The output shaft of a wing servo takes the last gear stage, turns the control arm and moves an angle sensor. Sizes in mm along its axis; z 0 lies 3.4 below the upper bearing.

- Bearings: 5 x 8 x 2 from z 3.4, fitted over the arm's end; 2 x 6 x 2.3 from z -6.0, entered from above.
- Last pinion: 10 teeth, module 0.3, 25°, shift +0.6, z -0.2 to 3.25, centres 5.7, reduction 2.8, backlash 0.012. Room round the axis: 9 diameter.
- A wheel's rim passes 1.52 from the axis at z -3.4 to -2.9, on the pinion's side.
- Arm: standard 25-tooth 5 mm spline, M2.5 screw; case top z 5.9, tip z 9.2.
- Stop faces at ±65° from the direction away from the pinion, each parallel to its radius and 0.8 off it, radius 3.1 to 3.8, z -3.5 to -0.2.
- Sensor: plastic rotor with a flat-sided hole, 1.97 diameter, flat 0.5 off the axis, on the side away from the pinion at mid-travel, z -9.25 to -6.5; no play allowed.
- Stall 1.02 N m: 243 N at the teeth, 116 N at the lower bearing, or up to 290 N there against a stop. 3,000 a year.

One piece carries arm, wheel, stop and sensor, so no joint adds play between them. It is turned from 16MnCr5, then milled and hobbed, case-hardened, and ground on the journals.

The 28-tooth wheel is 8.64 mm over its tips and 3.2 mm wide, which leaves room for a 5.7 mm collar, 0.15 mm high, under the bearing. The spline measures 4.98 mm, so the 5 mm bearing slides over it. Its grooves run out above the journal, and the M2.5 thread leaves 1 mm of wall at their roots.

The passing rim limits the neck to 2.7 mm, which leaves 0.17 mm of gap. With 116 N at the lower bearing, 4.85 mm below the wheel, it bends at about 290 MPa. Against a stop that rises to an estimated 450 MPa, which the hardened steel bears. A 1.6 mm rib of 3.6 mm radius points away from the pinion and meets the stop faces; 2 mm radii blend it into the neck. The tail is 2 mm, so it sits 0.03 mm tight in the sensor, and its flat lies 0.5 mm off the axis, on the rib's side.

The model, in FreeCAD:

```python
"""Output gear, built from the brief's z 0, with the pinion toward -x.

CASE_H, DECK, TAIL_Z and the other levels count from the case's underside, 29.6 below that z 0; base takes this off.
"""

import math
import FreeCAD as App
import Part
from FreeCAD import Vector

CASE_H = 35.5
SEAT_LEAD = 0.2
SPLINE_TEETH, SPLINE_D, SPLINE_ROOT, SPLINE_ANGLE = 25, 4.98, 4.5, 60
SPLINE_FLAT = 0.15  # the floor of a groove, so that tooth and space are alike at half depth
SPLINE_H, SPLINE_NOSE_R, SPLINE_RUN_OUT = 3.3, 0.5, 0.85
ARM_THREAD = 2.5
ARM_SINK = 2.9
ARM_THREAD_DEPTH, ARM_DRILL, ARM_DRILL_DEPTH = 4.5, 2.05, 6


class Mesh:
    def __init__(self, pinion, wheel, centres, width, backlash, tip):
        self.pinion, self.wheel, self.centres = pinion, wheel, centres
        self.width, self.backlash, self.tip = width, backlash, tip


PIN_PITCH = 5.25
MESHES = [
    Mesh(7, 22, 4.2, 0.4, 0.04, 2.92),
    Mesh(8, 28, PIN_PITCH, 0.5, 0.03, 3.24),
    Mesh(8, 28, PIN_PITCH, 0.8, 0.015, 3.24),
    Mesh(9, 26, PIN_PITCH, 1.5, 0.012, 3.55),
    Mesh(10, 28, 5.7, 3.2, 0.012, 3.87),
]
MODULE, PRESSURE_ANGLE = 0.3, 25
SHIFT = 0.6  # of every pinion, for a thick root and rim; each wheel is shifted in to suit its centres, and thinned by the backlash
DECK = 25.5  # floor of the gear room under the first wheel
PROUD, WHEEL_GAP, END_PLAY = 0.1, 0.2, 0.05  # a thrust collar's height, the gap between two wheels, and the float of each stack
WHEEL_Z = [DECK + PROUD + sum(m.width + WHEEL_GAP for m in MESHES[:k]) for k in range(5)]  # underside of each wheel
WHEEL_TOP = [z + m.width for z, m in zip(WHEEL_Z, MESHES)]
HIGH_DECK = WHEEL_Z[1] - PROUD  # floor under the second wheel
CEILING = {"A": WHEEL_TOP[3] + 2 * WHEEL_GAP, "B": WHEEL_TOP[4] + WHEEL_GAP}


class Bearing:
    def __init__(self, bore, outside, width, inner_land, outer_land):
        self.bore, self.outside, self.width = bore, outside, width
        self.inner_land, self.outer_land = inner_land, outer_land


UPPER, LOWER = Bearing(5, 8, 2, 5.8, 7.2), Bearing(2, 6, 2.3, 3.1, 4.8)  # MR85 and 692
LOWER_TOP = HIGH_DECK - 2 * PROUD
UPPER_Z = CEILING["B"]
NECK_D, COLLAR_D = 2.7, 5.7  # shoulders for the inner rings
TAIL_Z, TAIL_FLAT, TAIL_FLAT_TOP = 20.6, 1.5, 23.4  # D-shaft in the potentiometer
STOP_W, STOP_R, STOP_BLEND, STOP_Z = 1.6, 3.6, 2, HIGH_DECK + WHEEL_GAP  # a rib under the output wheel


def point_length(d, angle=140):
    return d / 2 / math.tan(math.radians(angle / 2))


def turned(points):
    """A solid of revolution about z, from its half section."""
    corners = [Vector(x, 0, z) for x, z in points]
    section = Part.Face(Part.makePolygon(corners + corners[:1]))
    return section.revolve(Vector(0, 0, 0), Vector(0, 0, 1), 360)


def stepped_hole(d, depth, drill, drill_depth, lead, point=140):
    """A reamed, broached or tapped blind hole, with the drilled hole that runs on under it."""
    return turned([(0, 0), (0, -drill_depth - point_length(drill, point)), (drill / 2, -drill_depth), (drill / 2, -depth), (d / 2, -depth), (d / 2, -lead), (d / 2 + lead, 0)])


def stop_outline():
    """The rib, blended into the neck; its inner end is a chord of the neck."""
    neck, half = NECK_D / 2, STOP_W / 2
    y = half + STOP_BLEND
    centre = Vector(math.sqrt((neck + STOP_BLEND) ** 2 - y ** 2), y, 0)
    on_neck = centre * (neck / (neck + STOP_BLEND))
    on_rib = Vector(centre.x, half, 0)
    toward = (on_neck - centre) + (on_rib - centre)
    middle = centre + toward * (STOP_BLEND / toward.Length)
    end = Vector(math.sqrt(STOP_R ** 2 - half ** 2), half, 0)

    def across(p):
        return Vector(p.x, -p.y, 0)

    edges = [
        Part.Arc(on_neck, middle, on_rib).toShape(),
        Part.LineSegment(on_rib, end).toShape(),
        Part.Arc(end, Vector(STOP_R, 0, 0), across(end)).toShape(),
        Part.LineSegment(across(end), across(on_rib)).toShape(),
        Part.Arc(across(on_rib), across(middle), across(on_neck)).toShape(),
        Part.LineSegment(across(on_neck), on_neck).toShape(),
    ]
    return Part.Face(Part.Wire(edges))


def wheel_shift(mesh):
    """The shift at which the wheel meshes with its pinion at those centres."""
    alpha, teeth = math.radians(PRESSURE_ANGLE), mesh.pinion + mesh.wheel
    working = math.acos(MODULE * teeth / 2 * math.cos(alpha) / mesh.centres)
    return round((math.tan(working) - working - math.tan(alpha) + alpha) * teeth / 2 / math.tan(alpha) - SHIFT, 3)


def wheel_tip(mesh):
    return round(MODULE * (mesh.wheel + 2 + 2 * wheel_shift(mesh)), 2)


def gear_outline(teeth, shift, tip_d, thinning=0):
    """Involute teeth with rounded roots; the first tooth points along x."""
    alpha = math.radians(PRESSURE_ANGLE)
    pitch, tip = MODULE * teeth / 2, tip_d / 2
    base, root = pitch * math.cos(alpha), pitch + (shift - 1.25) * MODULE
    thick = MODULE * (math.pi / 2 + 2 * shift * math.tan(alpha)) - thinning
    start = max(base, root + 0.25 * MODULE)
    radii = [start + (tip - start) * (k / 6) ** 1.5 for k in range(7)]
    rolls = [math.acos(min(base / r, 1)) for r in radii]
    flank = [(r, thick / 2 / pitch + math.tan(alpha) - alpha - math.tan(a) + a) for r, a in zip(radii, rolls)]
    step, edges = 2 * math.pi / teeth, []

    def polar(r, angle):
        return Vector(r * math.cos(angle), r * math.sin(angle), 0)

    def spline_edge(points):
        curve = Part.BSplineCurve()
        curve.interpolate(points)
        return curve.toShape()

    for k in range(teeth):
        rising = [polar(r, k * step - half) for r, half in flank]
        falling = [polar(r, k * step + half) for r, half in reversed(flank)]
        edges += [
            spline_edge(rising),
            Part.Arc(rising[-1], polar(tip, k * step), falling[0]).toShape(),
            spline_edge(falling),
            Part.Arc(falling[-1], polar(root, (k + 0.5) * step), polar(start, (k + 1) * step - flank[0][1])).toShape(),
        ]
    return Part.Face(Part.Wire(edges))


def wheel_outline(mesh):
    return gear_outline(mesh.wheel, wheel_shift(mesh), wheel_tip(mesh), mesh.backlash)


base, mesh = WHEEL_Z[4], MESHES[4]
tip, spline = CASE_H + SPLINE_H - base, UPPER_Z + UPPER.width - base
collar_top = UPPER_Z - END_PLAY - base

# lower journal and tail, D-shaped at its end
tail = Part.makeCylinder(LOWER.bore / 2, LOWER_TOP - TAIL_Z, Vector(0, 0, TAIL_Z - base))
flat = Vector(TAIL_FLAT - LOWER.bore / 2, -LOWER.bore / 2, TAIL_Z - base)
tail = tail.cut(Part.makeBox(LOWER.bore, LOWER.bore, TAIL_FLAT_TOP - TAIL_Z, flat))
tail = tail.makeChamfer(SEAT_LEAD, [e for e in tail.Edges if e.CenterOfMass.z < TAIL_Z - base + 0.01])

# splined end
head = Part.makeCylinder(SPLINE_D / 2, tip - spline, Vector(0, 0, spline))
head = head.makeFillet(SPLINE_NOSE_R, [e for e in head.Edges if e.CenterOfMass.z > tip - 0.01])
floor, flare = SPLINE_FLAT / 2, 0.3 * math.tan(math.radians(SPLINE_ANGLE / 2))
inner, outer = SPLINE_ROOT / 2, SPLINE_ROOT / 2 + 0.3
groove = Part.Face(Part.makePolygon([
    Vector(inner, -floor, spline),
    Vector(outer, -floor - flare, spline),
    Vector(outer, floor + flare, spline),
    Vector(inner, floor, spline),
    Vector(inner, -floor, spline),
])).extrude(Vector(0, 0, tip))
head = head.cut([groove.rotated(Vector(0, 0, 0), Vector(0, 0, 1), k * 360 / SPLINE_TEETH) for k in range(SPLINE_TEETH)])

# the grooves run out above the journal; the cone's seam lies inside a tooth
run_out = Part.makeCone(SPLINE_D / 2 - 0.02, SPLINE_ROOT / 2 - 0.02, SPLINE_RUN_OUT, Vector(0, 0, spline))
run_out = run_out.rotated(Vector(0, 0, 0), Vector(0, 0, 1), 180 / SPLINE_TEETH)

journal = Part.makeCylinder(UPPER.bore / 2, spline - collar_top, Vector(0, 0, collar_top))
collar = Part.makeCylinder(COLLAR_D / 2, collar_top - mesh.width, Vector(0, 0, mesh.width))
wheel = wheel_outline(mesh).extrude(Vector(0, 0, mesh.width))
neck = Part.makeCylinder(NECK_D / 2, base - LOWER_TOP, Vector(0, 0, LOWER_TOP - base))
stop = stop_outline().extrude(Vector(0, 0, STOP_Z - base))

gear = wheel.multiFuse([collar, journal, head, run_out, neck, stop, tail]).removeSplitter()
arm_hole = stepped_hole(ARM_THREAD, ARM_THREAD_DEPTH, ARM_DRILL, ARM_DRILL_DEPTH, (ARM_SINK - ARM_THREAD) / 2)
gear = gear.cut(arm_hole.translated(Vector(0, 0, tip)))

result = gear
Part.show(result)
```
